The moving contact of a 12 kV vacuum interrupter is sealed by a steel bellows with a wall of only 0.12 mm. When the contacts part under current, hot copper drops fly up past the contact and could burn through it. Design a guard for at least the nearest 20 mm of the bellows.

The datum is the underside of the stem's head, 33.9 mm across, with the contact below. Under the head the stem is 28 mm (h8) for 0.9 mm; then comes the back of the contact, 46 mm across. The bellows starts at the datum and runs upward, 44 mm over its folds.

The guard rides on the stem, which rises 11 mm to open and 15 mm at most, closing up the folds. With the contacts open, keep 6 mm from a surrounding shield of 61.5 mm bore. A fixed screen with a 48 mm mouth stands 56.9 mm above the datum when closed.

The stem carries 1250 A at 50 Hz. All moving parts together may weigh 1.3 kg. Assembly includes vacuum brazing at 870 °C. Yearly need: 30,000.

Drops come from the contact side, so the guard is a cup with its closed end towards the contact and its wall standing round the bellows. It is 24 mm high outside and covers the nearest 23.2 mm.

The diameter has to fit between two neighbours. At 49 mm outside and 47.4 mm inside, it clears the folds by 1.7 mm, so they can close up without rubbing, and, with the contacts open, the surrounding shield by 6.25 mm. At full travel the rim is still 56.9 - 15 - 23.2 = 18.7 mm short of the fixed screen.

The floor goes into the 0.9 mm space under the stem's head. Sheet of 0.8 mm leaves 0.1 mm for filler, and a 28.1 mm hole centres the cup on the stem. It is nickel-plated and brazed there.

I choose 304L, deep-drawn and pierced. It melts near 1400 °C, well above copper's 1085 °C, and is non-magnetic, so the stem's alternating current does not magnetise it. The cup adds about 3.7 cm³ × 7.9 g/cm³ = 29 g to the moving mass.

CAD program (FreeCAD, mm):

```python
"""Bellows shield. z = 0 is the underside of its floor, 0.8 mm below the underside of the stem's head; z runs up, away from the contact."""

import FreeCAD as App
import Part
from FreeCAD import Vector

BRAZE_GAP = 0.1  # on the diameter
HOOD_D, HOOD_H, HOOD_T, HOOD_R = 49, 24, 0.8, 2.4  # bellows shield
STOP_D = 28


def rims(part, *places):
    """The round edges at the given (diameter, height) places."""
    return [e for e in part.Edges if isinstance(e.Curve, Part.Circle) for d, z in places
            if abs(2 * e.Curve.Radius - d) < 0.01 and (e.Curve.Center - Vector(0, 0, z)).Length < 0.01]


def drawn_cup(d, h, t, r):
    """A cup of sheet, its floor on z = 0."""
    outer = Part.makeCylinder(d / 2, h)
    outer = outer.makeFillet(r, rims(outer, (d, 0)))
    inner = Part.makeCylinder(d / 2 - t, h - t, Vector(0, 0, t))
    inner = inner.makeFillet(r - t, rims(inner, (d - 2 * t, t)))
    return outer.cut(inner)


hood = drawn_cup(HOOD_D, HOOD_H, HOOD_T, HOOD_R)
hood = hood.cut(Part.makeCylinder((STOP_D + BRAZE_GAP) / 2, HOOD_H))

result = hood
Part.show(result)
```
